This is the core of a crawler's drive unit. It holds a worm drive and its gearmotor between two side plates. Datum: x from the middle, y from the front face, z from the steel.

- Side plates lie on x = ±35 and run from y = 0 to 129.
- Worm axis: x = 0, z = 150. Bearings: 8 x 16 x 5 at y = 13.5 to 18.5 and 12 x 32 x 10 at y = 58 to 68. The rear one takes 600 N of thrust.
- Cross shaft at y = 35, z = 119, with a gear 45 across.
- Gearmotor: 40 across, with ears out to x = ±32, mounted through a plate on y = 72, two M4 at x = ±25.5. Its wires leave through a side plate at y = 95, z = 142. It stands out at the rear, to y = 174; a box sealed to the rear face, from z = 123 to 175, covers it.
- Road wheels below reach z = 70.
- M6 pivot and clamp screws enter both end faces at x = ±20, z = 90.
- A handle plate on z = 175 has four M5 at x = ±25.5, y = 100 and 117. It lifts with 200 N at y = 235.
- Gears run in grease; outdoors, wet.
- 120 a year.

The two worm bearings must share an axis, and everything else has to be reached by a cutter. I mill the part from 6061 bar and anodise it.

Gear room and motor bay are cut in from both sides, so the cutters there reach no deeper than about half of the 70 mm width. Their inside corners have 5.5 mm radii and most walls are 2.5 mm. A bulkhead from y = 53 to 72 parts grease from motor and takes the worm's thrust.

Both bearing seats are bored from the rear in line: 32 mm first, then 16 mm through the 27 mm hole between them. The front seat is 6 deep for a bearing of 5, so that end floats while the rear one locates.

Thicker metal is left where screws need it. The end walls are 17 thick around the M6 threads, which are 13.5 deep. The roof is 10 thick at the handle plate's screws; between them the motor's bore leaves 4. The underside at z = 80 clears the wheels by 10.

CAD program (CadQuery, mm):

```python
"""Chassis."""

import math
import cadquery as cq

Y, Z = (0, 1, 0), (0, 0, 1)
FRONT = (0, -1, 0)
PITCH = {2: 0.4, 2.5: 0.45, 3: 0.5, 4: 0.7, 5: 0.8, 6: 1, 8: 1.25, 10: 1.5}  # ISO 261, coarse
B6201 = (12, 32, 10, 18.4)
B688 = (8, 16, 5, 10.6)
LEAD_IN, TIGHT = 0.5, 0.02  # chamfer at seats and shaft ends; what a bore lacks for a press fit


def both(*sizes):
    return [sign * size for size in sizes for sign in (-1, 1)]


POD_L, POD_TOP = 129, 175
SLOPE_RUN, NOSE_Z, NOSE_R = 32, 153, 6
CHASSIS_X = 35
CHASSIS_BOTTOM, CHASSIS_WALL, ROOM_R = 80, 2.5, 5.5
WEB = 2
LAY_Z = 119
MODULE = 2
WHEEL_TEETH = 20
WORM_D = 22
GEAR_D = WHEEL_TEETH * MODULE
WORM_Z = LAY_Z + (GEAR_D + WORM_D) / 2
WORM_Y = (13.5, 18.5, 58, 78)  # the worm's shaft: tip, front shoulder, rear shoulder, slotted end
WORM_TIP = WORM_D / 2 + MODULE
BULKHEAD_Y, RETAINER_T, MOTOR_BAY = (53, 72), 9, (128, 165, 42)  # bay: floor, roof, bore
GEAR_ROOM_Y, NOSE_BOSS = 58.5, (12, 138.5)  # back of the gear room; half width and underside of the front bearing's boss
MOTOR_EARS = 25.5
MOTOR_FLANGE = 4
HINGE_X = 20
HINGE_Z = 90
PLATE_Y = (90, 128)
COVER_SPOTS = [(6.5, 113), (8, 148), (42, 168.5), (122.5, 168.5), (122.5, 130), (122.5, 64), (65, 17.5)]
FRAME_SPOTS = [(9, 85), (120, 85), (120, 117), (61, 166)]
DOWEL_SPOTS, DOWEL_D, DOWEL_L = [(6.5, 95), COVER_SPOTS[3]], 4, 10


def outline(*corners):
    """A polygon; a third number rounds that corner."""
    points = [c[:2] for c in corners]
    clockwise = sum((b[0] - a[0]) * (b[1] + a[1]) for a, b in zip(points, points[1:] + points[:1])) > 0
    if clockwise:
        points = points[::-1]
    sketch = cq.Sketch().polygon(points + points[:1])
    for corner in corners:
        if len(corner) == 3:
            nearest = cq.selectors.NearestToPointSelector((*corner[:2], 0))
            sketch = sketch.vertices(nearest).fillet(corner[2]).reset()
    return sketch


def prism(sketch, span):
    """Extrudes a sketch in (y, z) between two coordinates along X."""
    low, high = sorted(span)
    return cq.Workplane("YZ", origin=(low, 0, 0)).placeSketch(sketch).extrude(high - low)


def drill(body, way, points, d, depth, lead_in=0):
    """Round holes that open that way at the points."""
    inward = cq.Vector(*way) * -1
    for point in points:
        start = cq.Vector(*point)
        body = body.cut(cq.Solid.makeCylinder(d / 2, depth, start, inward))
        if lead_in:
            body = body.cut(cq.Solid.makeCone(d / 2 + lead_in, d / 2, lead_in, start, inward))
    return body


def thread(body, way, points, d, depth):
    """A blind tapped hole, drilled two pitches further."""
    body = drill(body, way, points, d, depth)
    return drill(body, way, points, d - PITCH[d], depth + 2 * PITCH[d])


def tap(body, way, points, d, length, grip):
    """Threads for screws; grip is the length above the joint face."""
    return thread(body, way, points, d, math.ceil(2 * (length - grip + 1.5 * PITCH[d])) / 2)


floor, roof, bore = MOTOR_BAY
wall, low, over = CHASSIS_WALL, CHASSIS_BOTTOM + CHASSIS_WALL, HINGE_Z + 9
across, rear, boss, top = both(CHASSIS_X), POD_L - wall, 17, POD_TOP - wall
nose, ridge = (wall, NOSE_Z - 2), (SLOPE_RUN + 1, top)
over_boss = nose[1] + (WORM_Y[1] - wall) * (top - nose[1]) / (ridge[0] - wall)
gear_room = [(wall, over, ROOM_R), (boss, over, 3), (boss, low, ROOM_R), (GEAR_ROOM_Y, low, ROOM_R),
             (GEAR_ROOM_Y, floor, ROOM_R), (BULKHEAD_Y[0], floor + 8, 3), (BULKHEAD_Y[0], top, ROOM_R), (*ridge, ROOM_R)]

chassis = prism(outline((0, CHASSIS_BOTTOM, 3), (POD_L, CHASSIS_BOTTOM, 3), (POD_L, POD_TOP), (SLOPE_RUN, POD_TOP),
                        (0, NOSE_Z, NOSE_R)), across)

# gear room with the front bearing's boss, and motor bay
chassis = chassis.cut(prism(outline(*gear_room, (WORM_Y[1], over_boss, ROOM_R), (WORM_Y[1], NOSE_BOSS[1], 3),
                                    (wall, NOSE_BOSS[1], ROOM_R)), across))
chassis = chassis.cut(prism(outline(
    (GEAR_ROOM_Y + wall, low, ROOM_R), (POD_L - boss, low, ROOM_R), (POD_L - boss, over, 3), (rear, over, ROOM_R),
    (rear, 112, ROOM_R), (115, 112, 3), (115, 122, 3), (rear, 122, ROOM_R), (rear, floor), (POD_L + 10, floor),
    (POD_L + 10, roof), (PLATE_Y[0] + 4, roof, 1.5), (PLATE_Y[0] + 4, top, ROOM_R), (BULKHEAD_Y[1], top, ROOM_R),
    (BULKHEAD_Y[1], floor, 3), (GEAR_ROOM_Y + wall, floor, ROOM_R)), across))
for side in (-1, 1):
    chassis = chassis.cut(prism(outline(*gear_room, (*nose, ROOM_R)), (side * NOSE_BOSS[0], side * CHASSIS_X)))
    window = outline((40, floor + 3, ROOM_R), (61, floor + 3, ROOM_R), (61, 160, ROOM_R), (40, 160, ROOM_R))
    chassis = chassis.cut(prism(window, (side * 19, side * CHASSIS_X)))
chassis = drill(chassis, Y, [(0, POD_L, WORM_Z)], bore, POD_L - BULKHEAD_Y[1])

# seats of the worm shaft's bearings, H7: the 6201 locates it and the 688 floats
seat = [(0, BULKHEAD_Y[1], WORM_Z)]
chassis = drill(chassis, Y, seat, B6201[1], BULKHEAD_Y[1] - WORM_Y[2], LEAD_IN)
chassis = drill(chassis, Y, seat, 2 * WORM_TIP + 1, BULKHEAD_Y[1] - BULKHEAD_Y[0])
chassis = drill(chassis, Y, [(0, WORM_Y[1], WORM_Z)], B688[1], B688[2] + 1, 0.3)

# screws of the motor, the plate and the frame, and the frame's dowels
chassis = tap(chassis, Y, [(x, BULKHEAD_Y[1], WORM_Z) for x in both(MOTOR_EARS)], 4, 20, RETAINER_T + MOTOR_FLANGE)
chassis = tap(chassis, Z, [(x, y, POD_TOP) for x in both(25.5) for y in (100, 117)], 5, 10, 4.3)
for side in (-1, 1):
    chassis = tap(chassis, (side, 0, 0), [(side * CHASSIS_X, *p) for p in FRAME_SPOTS], 4, 10, WEB)
    chassis = drill(chassis, (side, 0, 0), [(side * CHASSIS_X, *p) for p in DOWEL_SPOTS],
                    DOWEL_D - TIGHT, DOWEL_L / 2 + 1, 0.3)
for way, y in ((FRONT, 0), (Y, POD_L)):  # pivots and clamp of the tilt hinge
    chassis = thread(chassis, way, [(x, y, HINGE_Z) for x in both(HINGE_X)], 6, 13.5)

result = chassis
```
